A pair of brackets lets the roof of a racing quadcopter, with a 120 g action camera on it, tilt from 35 to 60 degrees above level and stay there by screw friction. Each lies flat on the outside of the camera cage, turns on an M3 screw and is clamped by a second M3 screw, fixed in the cage 25.5 mm from the first at 35 degrees above level; a 2 mm roof plate sits on its upper edge, 2 mm above the pivot line, with M2 screws 6.3 and 18.5 mm forward of the pivot. In hard turns the camera twists the pair with 0.38 N·m, the screws are tightened to 0.5 N·m, and propeller tips leave 7.6 mm outside the cage at the clamp screw, its head included, and 6 mm ahead of it; 2,000 a year, one shape for both sides.

The roof screws enter the edge, so the bracket must hold small threads there. I rout it from 4 mm 6061-T6 plate, which leaves 1 mm each side of an M2 thread, tap it in a jig and anodise it. At the clamp screw, with a 1.65 mm head, it takes 5.65 mm of the 7.6 mm available; ahead of it, the bracket's own 4 mm fits in the 6 mm.

A curved leg, 7 mm wide, carries a 3.2 mm slot on the 25.5 mm radius. The slot spans 25 degrees, and its ends are the stops at 35 and 60.

At 0.5 N·m an M3 screw pulls about 830 N. With a friction of 0.15 on one face, the clamp screws of the pair hold 2 × 0.15 × 830 × 0.0255 = 6.3 N·m, far above 0.38.

The roof plate lies in a shallow seat between two raised ends that are flush with its top. The outline is symmetrical through its thickness, so it serves both sides.

CAD program (CadQuery, mm):

```python
"""Roof bracket."""

import math
import cadquery as cq

PLATE_T = 2
BRACKET_T = 4
EDGE_BREAK = 0.3  # on both faces of the aluminium pieces
INSIDE_R = 1.3  # their tightest inside corners
M3_CLEAR = 3.2
M2 = 2
M2_SINK = 2.4
ROOF_TRAVEL = 25
CLAMP_R = 25.5
BAR_TOP, BAR_BOTTOM = 2, -3
LUG_TOP = BAR_TOP + PLATE_T
LEG_W, LEG_FILLET, LUG_R = 7, 3.5, 3.6
ROOF_FRONT, ROOF_REAR = -20.8, -3.6
BAR_FRONT, SEAT_FRONT, SEAT_REAR = -CLAMP_R - LEG_W / 2, ROOF_FRONT - INSIDE_R, ROOF_REAR + INSIDE_R
BRACKET_EYE = [(-2.6, BAR_BOTTOM, 4), (-0.9, -LUG_R, LUG_R), (LUG_R, -LUG_R, LUG_R), (LUG_R, LUG_TOP, LUG_R)]  # round the pivot
BRACKET_BAR = [*BRACKET_EYE, (SEAT_REAR, LUG_TOP, 0.5), (SEAT_REAR, BAR_TOP, INSIDE_R), (SEAT_FRONT, BAR_TOP, INSIDE_R),
               (SEAT_FRONT, LUG_TOP, 0.5), (BAR_FRONT, LUG_TOP, LEG_W / 2), (BAR_FRONT, 0, 0), (-CLAMP_R, BAR_BOTTOM, 0)]
ROOF_SCREW_X = (-6.3, -18.5)
ROOF_THREAD_L = BAR_TOP - BAR_BOTTOM + 1  # through the bar and the leg's blend


def edge_at(x, y):
    """Selects the upright edge nearest to (x, y)."""
    return cq.selectors.NearestToPointSelector((x, y, 0))


def outline(corners):
    """A flat piece from corners (x, y, radius)."""
    piece = cq.Workplane("XY").polyline([c[:2] for c in corners]).close().extrude(BRACKET_T / 2, both=True)
    for x, y, radius in corners:
        if radius:
            piece = piece.edges("|Z").edges(edge_at(x, y)).fillet(radius)
    return piece


def on_swing(r, angle):
    """A point at radius r from the pivot, the roof swung down by angle."""
    a = math.radians(180 + angle)
    return r * math.cos(a), r * math.sin(a)


def swing_slot(width):
    """A slot along the roof's swing, round at its lower end and still open at its upper end."""
    outer, inner = CLAMP_R + width / 2, CLAMP_R - width / 2
    return (
        cq.Workplane("XY")
        .moveTo(-outer, 0)
        .threePointArc(on_swing(outer, ROOF_TRAVEL / 2), on_swing(outer, ROOF_TRAVEL))
        .tangentArcPoint(on_swing(inner, ROOF_TRAVEL), relative=False)
        .threePointArc(on_swing(inner, ROOF_TRAVEL / 2), (-inner, 0))
    )


leg = swing_slot(LEG_W).close().extrude(BRACKET_T / 2, both=True)
slot = (
    swing_slot(M3_CLEAR)
    .tangentArcPoint((-CLAMP_R - M3_CLEAR / 2, 0), relative=False)
    .close()
    .extrude(BRACKET_T, both=True)
)

bracket = (
    outline(BRACKET_BAR)
    .union(leg)
    .edges("|Z").edges(edge_at(LEG_W / 2 - CLAMP_R, BAR_BOTTOM)).fillet(LEG_FILLET)
    .cut(slot)
    .faces("|Z").edges().chamfer(EDGE_BREAK)
    .faces(">Z").workplane(origin=(0, 0, 0)).hole(M3_CLEAR)
)
bracket = (
    bracket.copyWorkplane(cq.Workplane("ZX", origin=(0, BAR_TOP, 0)))
    .pushPoints([(0, x) for x in ROOF_SCREW_X])
    .cskHole(M2, M2_SINK, 90, depth=ROOF_THREAD_L)
)

result = bracket
```
